A drone's motor controller has to shed its heat through the aluminium lid that it is screwed to, and this piece fills the space between them. The board is a disc of 42 mm radius, notched to a radius of 6.5 mm round four bosses that stand 41 mm from its centre, at ±30° and ±90°. The corners where the notches meet the rim are rounded to 4 mm. Its flat underside carries bare metal at about 50 V. Four washers, 6 mm across and 0.8 mm thick, hold it off the lid at x = 11.5, y = ±36 and x = −28.5, y = ±23. Allow 32 W of heat, which is 2 % of the 1,600 W that the controller passes. The yearly number is 800.

The filler must conduct heat, insulate 50 V and give way to small unevenness. A soft, filled silicone sheet does all three, where grease alone would not keep the board insulated.

The washers fix the gap at 0.8 mm. I choose a 1 mm sheet, which is squeezed by a fifth and so touches both faces without bowing the board much between its screws.

It covers the whole board, about 5,000 mm². With a conductivity of 1.5 W/m K, 32 W × 0.8 mm over that area costs some 3 to 4 K on average, and more right under the transistors.

The sheet is laser-cut to the board's own outline. Its four holes are 6.2 mm, so that the washers stand on the lid itself and set the height.

The part in FreeCAD (millimetres):

```python
"""Gap pad. Squeezed by a fifth when the board lies on its spacers."""

import math
import FreeCAD as App
import Part
from FreeCAD import Vector

CAVITY_R = 43.5
LID_SCREW_R = 41
LID_SCREW_ANGLES = (-90, -30, 30, 90)
LID_BOSS_R = 5
ESC_PLAY = 1.5
GAP_PAD_T = 1
ESC_SPACER_D = 6
ESC_SCREW_PLACES = ((11.5, 36), (-28.5, 23))  # and their mirror images
BOTH = (1, -1)


def polar(radius, angle):
    return Vector(radius * math.cos(math.radians(angle)), radius * math.sin(math.radians(angle)), 0)


ESC_SCREWS = [Vector(x, side * y, 0) for x, y in ESC_SCREW_PLACES for side in BOTH]


def cavity_plan(inset=0):
    """The controller's room, between the bosses of the lid's screws."""
    radius = CAVITY_R - inset
    boss_r = LID_BOSS_R + inset
    fillet_r = 5.5 - inset

    # Each fillet touches the rim from inside and the boss from outside
    reach = radius - fillet_r
    turn = math.degrees(math.acos(
        (reach**2 + LID_SCREW_R**2 - (boss_r + fillet_r)**2) / (2 * reach * LID_SCREW_R)))

    edges = []
    next_angles = LID_SCREW_ANGLES[1:] + (LID_SCREW_ANGLES[0] + 360,)
    for angle, next_angle in zip(LID_SCREW_ANGLES, next_angles):
        boss = polar(LID_SCREW_R, angle)
        fillets = []
        flanks = []
        for side in BOTH:
            direction = angle + side * turn
            centre = polar(reach, direction)
            to_boss = (boss - centre).normalize()
            middle = centre + (polar(1, direction) + to_boss).normalize() * fillet_r
            flank = centre + to_boss * fillet_r
            fillets.append(Part.Arc(polar(radius, direction), middle, flank).toShape())
            flanks.append(flank)
        boss_arc = Part.Arc(flanks[1], polar(LID_SCREW_R - boss_r, angle), flanks[0]).toShape()
        rim_arc = Part.Arc(polar(radius, angle + turn),
                           polar(radius, (angle + next_angle) / 2),
                           polar(radius, next_angle - turn)).toShape()
        edges += [fillets[1], boss_arc, fillets[0], rim_arc]
    return Part.Face(Part.Wire(edges))


thickness = GAP_PAD_T
holes = ESC_SPACER_D + 0.2

disc = cavity_plan(ESC_PLAY).extrude(Vector(0, 0, thickness))
for place in ESC_SCREWS:
    disc = disc.cut(Part.makeCylinder(holes / 2, thickness + 2, place - Vector(0, 0, 1)))

result = disc
Part.show(result)
```
